Please design the pan that holds a 30 kg boat battery on a flat deck. Datum: deck level, centre of the pan, x lengthwise.

The battery base is 306 x 173 mm. Four 1/4 in pan-head screws with washers up to 16 mm hold the pan down at x ±112, y ±102.5.

Two clamp rods stand at x 0, y ±100 and each pulls up with 200 N. They enter from below. Each has a 12 mm shank and a head 17 mm along x and 4 mm high, reaching 7.5 mm toward the battery and 6.5 mm away. The head's top must stop 30 mm above the deck, and the rod must not turn. A spring catch on the shank, 4.3 mm above the head, has to rest on top of whatever stops the head.

The battery may be pulled 400 N any way. The pan must keep in 0.3 litre of acid, battery in place. We need 30,000 a year, cheaply.

Acid, low price and 30,000 a year point to one injection moulding in PP. The floor is 2.5 mm thick and unpierced, and the pocket is 320 x 177 mm where the battery stands. Three ribs lift the battery 6.5 mm, so most of a spill lies under it.

Each rod gets a socket outside the wall, open below. A 4 mm ledge stops the head at 30 mm, which puts the rim at 34 mm and leaves the catch 0.3 mm of play. The 17.5 x 14.5 mm bore keeps the head from turning.

The rod pulls 13.5 mm outside the battery's edge. To keep that bending out of the floor, the outer ribs bend outward and the floor swells to a seat beside each socket. Ribs and seats are cored from below, to keep the walls even.

The walls lean out 3 degrees for draft. Over each 4 mm tab a buttress fills the lean, so the tab draws without a slide.

CAD program (build123d, mm):

```python
"""Tray."""

from math import radians, tan
from build123d import *

tray_l, tray_w, tray_h = 329, 186, 34  # over the rim
wall, floor_t, wall_draft = 3, 2.5, 3
corner_r, pocket_r, foot_r, floor_r, edge_r, root_r = 6, 4.5, 3, 2, 0.8, 0.8
draft, core_draft = 1, 0.5
rib_w, rib_h, rib_x, rib_y = 7, 6.5, 137, 46  # width at the root, height, centres of the ends, outer ribs
vee_x, vee_y, vee_r = 44, 73, 6
groove_w = 3  # cores each rib from below
swell_l, seat_l, seat_y = 80, 34, 79  # behind each V the floor swells to a seat at rib height, so that the battery stands beside the socket
slots, slot_w, slot_step, slot_gap = 9, 2.5, 6.5, 5  # core the swell from below, and leave webs in line with the sleeve's walls
tab_x, tab_t = 112, 4
screw_y, tab_r, tab_flank = 102.5, 10, 37  # tab_r holds at the rim's level, before the draft
root_y = tray_w / 2 - 3 * wall  # tabs and sockets grow out of the wall from here
screw_hole = 7  # for 1/4 in pan-head deck screws on washers of 16 at most
rod_y = 100
collar_w, collar_h, collar_y, collar_r = 23, 9, 109.5, 1.5
sleeve_w, sleeve_y = 22, 109
ledge_t, ledge_chamfer = 4, 0.3  # the rod's head pulls against it
play = 0.5
shank_d = 12
head_w = 17
head_in, head_out = 7.5, 6.5  # the head reaches further toward the battery, which shortens its lever on the wall
tab_places = [Rot(Z=turn) * Pos(X=x) for turn in (0, 180) for x in (-tab_x, tab_x)]


def slope(angle):
    return tan(radians(angle))


def level(shapes, z):
    return shapes.filter_by_position(Axis.Z, z - 0.01, z + 0.01)


def rib_plan(width):
    """One straight rib, and two that bend outward toward the sockets."""
    with BuildSketch() as plan:
        with BuildLine() as path:
            FilletPolyline((-rib_x, rib_y), (-vee_x, rib_y), (0, vee_y), (vee_x, rib_y), (rib_x, rib_y), radius=vee_r)
        SlotArc(path.wire(), width)
        mirror(about=Plane.XZ)
        SlotCenterToCenter(2 * rib_x, width)
    return plan.sketch


def tab_column():
    """A tab's outline, drafted from the rim down to the deck."""
    with BuildPart() as column:
        with BuildSketch(Plane.XY.offset(tray_h)):
            with BuildLine():
                tip = CenterArc((0, screw_y), tab_r, tab_flank, 180 - 2 * tab_flank)
                root_x = (tip @ 0).X + ((tip @ 0).Y - root_y) * slope(tab_flank)
                Polyline(tip @ 1, (-root_x, root_y), (root_x, root_y), tip @ 0)
            make_face()
        extrude(amount=-tray_h, taper=wall_draft)
    return column.part


def over_tab():
    """The room over a tab."""
    # It leaves a buttress on the leaning wall, so that the tab draws without a slide
    rim, out = tray_w / 2, screw_y + 2 * tab_r
    with BuildPart() as room:
        with BuildSketch(Plane.YZ) as side:
            Polygon((rim, tray_h), (rim + (tray_h - tab_t) * slope(core_draft), tab_t), (out, tab_t), (out, tray_h), align=None)
            fillet(side.vertices().group_by(Axis.Y)[0].sort_by(Axis.X)[0], root_r)
        extrude(amount=tab_x, both=True)
    return room.part


def tab():
    with BuildPart() as part:
        add(tab_column())
        add(over_tab(), mode=Mode.SUBTRACT)
        with Locations((0, screw_y, tab_t)):
            Hole(screw_hole / 2)
    return part.part


def socket():
    """A collar at the rim on a square sleeve, both blended into the wall."""
    with BuildPart() as part:
        for width, reach, top, depth in ((collar_w, collar_y, tray_h, collar_h), (sleeve_w, sleeve_y, tray_h - collar_h, tray_h - collar_h)):
            with BuildSketch(Plane.XY.offset(top)) as plan:
                with Locations((0, root_y)):
                    Rectangle(width, reach - root_y, align=(Align.CENTER, Align.MIN))
                    Rectangle(2 * width, tray_w / 2 - play / 2 - root_y, align=(Align.CENTER, Align.MIN))
                fillet(plan.vertices().filter_by_position(Axis.X, -collar_w / 2, collar_w / 2), collar_r)
            extrude(amount=-depth, taper=core_draft)
    return part.part


def socket_bore():
    """The rod's head slides in it, one way round only, and cannot turn."""
    with BuildPart() as room:
        with BuildSketch(Plane.XY.offset(tray_h - ledge_t)), Locations((0, rod_y + (head_out - head_in) / 2)):
            RectangleRounded(head_w + play, head_in + head_out + play, root_r)
        extrude(amount=ledge_t - tray_h, taper=-core_draft)
        with BuildSketch(Plane.XY.offset(tray_h - ledge_t)), Locations((0, rod_y)):
            Circle((shank_d + play) / 2)
        extrude(amount=ledge_t)
        chamfer(room.edges(Select.LAST).filter_by(GeomType.CIRCLE).filter_by(lambda edge: edge.is_closed).sort_by(Axis.Z)[0], ledge_chamfer)
    return room.part


def pocket():
    with BuildPart() as room:
        with BuildSketch(Plane.XY.offset(tray_h)):
            RectangleRounded(tray_l - 2 * wall, tray_w - 2 * wall, pocket_r)
        extrude(amount=floor_t - tray_h, taper=wall_draft)
        fillet(room.edges().group_by(Axis.Z)[0], floor_r)
    return room.part


def behind_vee(gap, end_y):
    """The floor from gap beyond the middle line of a V out to end_y."""
    with BuildSketch() as plan:
        Polygon((0, vee_y + gap), (vee_x, rib_y + gap), (vee_x, end_y), (-vee_x, end_y), (-vee_x, rib_y + gap), align=None)
    return plan.sketch


def swell():
    """Rises gently to the seat, from both sides and from the V."""
    wall_y = tray_w / 2 - wall
    with BuildPart() as part:
        for z, length, start in ((floor_t, swell_l, rib_y), (floor_t + rib_h, seat_l, seat_y)):
            with BuildSketch(Plane.XY.offset(z)), Locations((0, wall_y)):
                Rectangle(length, wall_y - start, align=(Align.CENTER, Align.MAX))
        loft()
        extrude(behind_vee(0, tray_w), amount=tray_h, mode=Mode.INTERSECT)
    return part.part


def swell_slots():
    with BuildPart() as room:
        with BuildSketch():
            with GridLocations(slot_step, 0, slots, 1):
                Rectangle(slot_w, tray_w)
            add(behind_vee(slot_gap, tray_w / 2 - wall - floor_r), mode=Mode.INTERSECT)
        extrude(amount=rib_h + floor_t, taper=draft)
        add(Pos(Z=-floor_t) * swell(), mode=Mode.INTERSECT)
    return room.part


def grooves():
    with BuildPart() as room:
        with BuildSketch():
            add(rib_plan(groove_w))
        extrude(amount=rib_h, taper=wall_draft)
        with PolarLocations(0, 2):
            add(swell_slots())
    return room.part


with BuildPart() as tray:
    with BuildSketch(Plane.XY.offset(tray_h)):
        RectangleRounded(tray_l, tray_w, corner_r)
    extrude(amount=-tray_h, taper=wall_draft)
    fillet(tray.edges().group_by(Axis.Z)[0], foot_r)
    with BuildSketch(Plane.XY.offset(tray_h)):  # between the tabs the long walls thicken toward their foot
        Rectangle(2 * tab_x, tray_w)
    extrude(amount=-tray_h, taper=core_draft)
    with Locations(tab_places):
        add(tab())
    with PolarLocations(0, 2):
        add(socket())
        add(socket_bore(), mode=Mode.SUBTRACT)
    add(pocket(), mode=Mode.SUBTRACT)
    rim = tray.faces().sort_by(Axis.Z)[-1]
    fillet(rim.inner_wires().sort_by(SortBy.LENGTH)[-1].edges(), edge_r)
    with BuildSketch(Plane.XY.offset(floor_t)):
        add(rib_plan(rib_w))
    extrude(amount=rib_h, taper=wall_draft)
    fillet(level(tray.edges(), floor_t + rib_h), edge_r)
    floor = level(tray.faces(), floor_t).sort_by(SortBy.AREA)[-1]
    fillet(floor.inner_wires().edges(), root_r)
    with PolarLocations(0, 2):
        add(swell())
    add(grooves(), mode=Mode.SUBTRACT)

result = tray.part
```
